- Holds a wheel's gearmotor beside a rover's floor plate, one on each side: two a year.
- Datum: the gearbox's vertical inner face, at the level of the plate's top, in line with the gearbox bolts.
- Gearbox: two M3 through-bolts, 11.25 mm above and 6.25 mm below the datum. The face runs from 8.7 mm below to 13.7 mm above.
- Floor plate: 4 mm thick, its edge 4.7 mm inboard of the face. Screw holes of 3.4 mm, 10 mm inboard and 16 mm to either side.
- A board holder covers one bracket's screws from 7 mm above the plate, so a screwdriver reaches them only from below.
- Worst load: 18 N upward at the tyre, 39.3 mm outboard of the face, and 65 N mm of drive torque.

The lower gearbox bolt lies below the top of the floor plate, so a plain angle would miss it. I fold two feet inboard from a 48 × 16 mm web and leave a 12 mm tongue between them, which runs 11 mm down past the plate's edge to that bolt. Laser cutting and one bend line make it from 2 mm aluminium.

The tyre load gives 18 × 39.3 = 707 N mm. Across bolts 17.5 mm apart that is 40 N on the lower one. The tongue is free for 11.25 mm above it, so its root sees 450 N mm on 8 mm³, or 56 MPa. 5052-H32 yields at 160 MPa or more.

Each foot is 16 mm wide, with a 4.2 mm hole for a clinch nut. The thread is then captive, and the drive comes off with a screwdriver from below.

CAD program (FreeCAD, mm):

```python
"""Motor bracket. The web lies on the gearbox at x = 0; its tongue reaches down past the base to the lower bolt."""

import FreeCAD as App
import Part
from FreeCAD import Vector

M3_HOLE = 3.4
CLINCH_HOLE = 4.2
BASE_TOP = 30
TYRE_D = 65
AXLE_Z = TYRE_D / 2
MOTOR_BOLT_SPAN = 17.5
BRACKET_T = 2
MOTOR_WEB, MOTOR_TONGUE, MOTOR_FOOT, MOTOR_FOOT_W, MOTOR_FOOT_HOLE = (48, 16), (12, 11), 15, 16, 10


def block(xs, ys, zs):
    """A box between two values on each axis."""
    return Part.makeBox(xs[1] - xs[0], ys[1] - ys[0], zs[1] - zs[0], Vector(xs[0], ys[0], zs[0]))


def rounds(d, zs, spots=((0, 0),)):
    """Upright bosses, or holes, between two heights."""
    return [Part.makeCylinder(d / 2, zs[1] - zs[0], Vector(x, y, zs[0])) for x, y in spots]


def about(size, middle=0):
    return middle - size / 2, middle + size / 2


def folded(path, t):
    """Section of a sheet folded at a right angle along the middle line `path`; the inside radius is t."""
    start, corner, end = path
    u = (start - corner).normalize()
    v = (end - corner).normalize()
    centre = corner + (u + v) * (1.5 * t)
    inward = (u + v).normalize()

    a, b = start - v * (t / 2), end - u * (t / 2)
    c, d = end + u * (t / 2), start + v * (t / 2)
    outer_a, outer_b = centre - v * (2 * t), centre - u * (2 * t)
    inner_c, inner_d = centre - u * t, centre - v * t
    edges = [
        Part.LineSegment(a, outer_a),
        Part.Arc(outer_a, centre - inward * (2 * t), outer_b),
        Part.LineSegment(outer_b, b),
        Part.LineSegment(b, c),
        Part.LineSegment(c, inner_c),
        Part.Arc(inner_c, centre - inward * t, inner_d),
        Part.LineSegment(inner_d, d),
        Part.LineSegment(d, a),
    ]
    return Part.Face(Part.Wire([e.toShape() for e in edges]))


MOTOR_FEET = [(MOTOR_FOOT_HOLE, s * (MOTOR_WEB[0] - MOTOR_FOOT_W) / 2) for s in (-1, 1)]

t, (length, height), (tongue_w, tongue_l) = BRACKET_T, MOTOR_WEB, MOTOR_TONGUE
path = [Vector(x, -length / 2, z) for x, z in ((t / 2, height), (t / 2, t / 2), (MOTOR_FOOT, t / 2))]
bracket = folded(path, t).extrude(Vector(0, length, 0))
bracket = bracket.cut(block((0, MOTOR_FOOT), about(length - 2 * MOTOR_FOOT_W), (0, 2 * t + 1)))
bracket = bracket.fuse(block((0, t), about(tongue_w), (-tongue_l, height))).removeSplitter()

# Upper corners of the web and lower corners of the tongue
corners = [
    e for e in bracket.Edges
    if abs(e.CenterOfMass.x - t / 2) < 1e-4
    and min(abs(e.CenterOfMass.z - height), abs(e.CenterOfMass.z + tongue_l)) < 1e-4
]
bracket = bracket.makeFillet(3, corners)

bolts = [
    Part.makeCylinder(M3_HOLE / 2, t, Vector(0, 0, z), Vector(1, 0, 0))
    for z in about(MOTOR_BOLT_SPAN, AXLE_Z - BASE_TOP)
]
bracket = bracket.cut(bolts + rounds(CLINCH_HOLE, (0, t), MOTOR_FEET))

result = bracket
Part.show(result)
```
